Catches a robot's vertical shaft if it runs or falls past the bottom of its stroke.
- Datum: shaft axis, top of a fixed steel bearing flange, 86 mm across.
- Six M5 screw heads stand on that flange, 8.5 mm across and 5 mm high, on a 75 mm circle, the first at 30°.
- A nut 56 mm across turns inside the flange and rises 9 mm above it.
- The carriage comes down with a flat face, 74 mm across. At the stroke's end this is 20 mm above the flange, and must not touch yet.
- It may sink 9.5 mm further before other parts collide.
- Worst case: 23 kg falling 450 mm, about 100 J.
- Bumped gently at each zeroing. 400 a year.

The buffer has to fit between a turning nut and the carriage's edge, so it is a ring of 58 mm bore and 74 mm outside. The bore clears the nut by 1 mm a side.

It is 18 mm high, which leaves 2 mm free at the end of the stroke and 7.5 mm to give. I mould it in polyurethane rubber of 90 to 95 Shore A. At 7.5 mm it is squeezed by 42 % and takes an estimated 90 J. That is a little short of the full fall, so the worst case has to be tested.

The flange's screw heads stand partly under the ring. Six notches of 9.5 mm clear them by 0.5 mm all round. They run the full height: the section stays constant, the mould has no undercut, and the screws can be reached with the buffer in place.

The part in CadQuery (millimetres):

```python
"""Lower buffer."""

import math
import cadquery as cq

RACE_PCD = 75
CUSHION, CUSHION_NOTCH = (58, 74, 0, 18), 9.5  # lower buffer: it gives 7.5 before other parts collide


def polar(r, degrees):
    return r * math.cos(math.radians(degrees)), r * math.sin(math.radians(degrees))


def bolt_circle(pcd, n, start=0):
    return [polar(pcd / 2, start + k * 360 / n) for k in range(n)]


RACE_SCREWS = bolt_circle(RACE_PCD, 6, 30)


def ring(bore, outside, z0, z1):
    return cq.Workplane("XY", origin=(0, 0, z0)).circle(outside / 2).circle(bore / 2).extrude(z1 - z0)


buffer = (
    ring(*CUSHION)
    .faces(">Z")
    .workplane(origin=(0, 0, 0))
    .pushPoints(RACE_SCREWS)
    .hole(CUSHION_NOTCH)
)

result = buffer
```
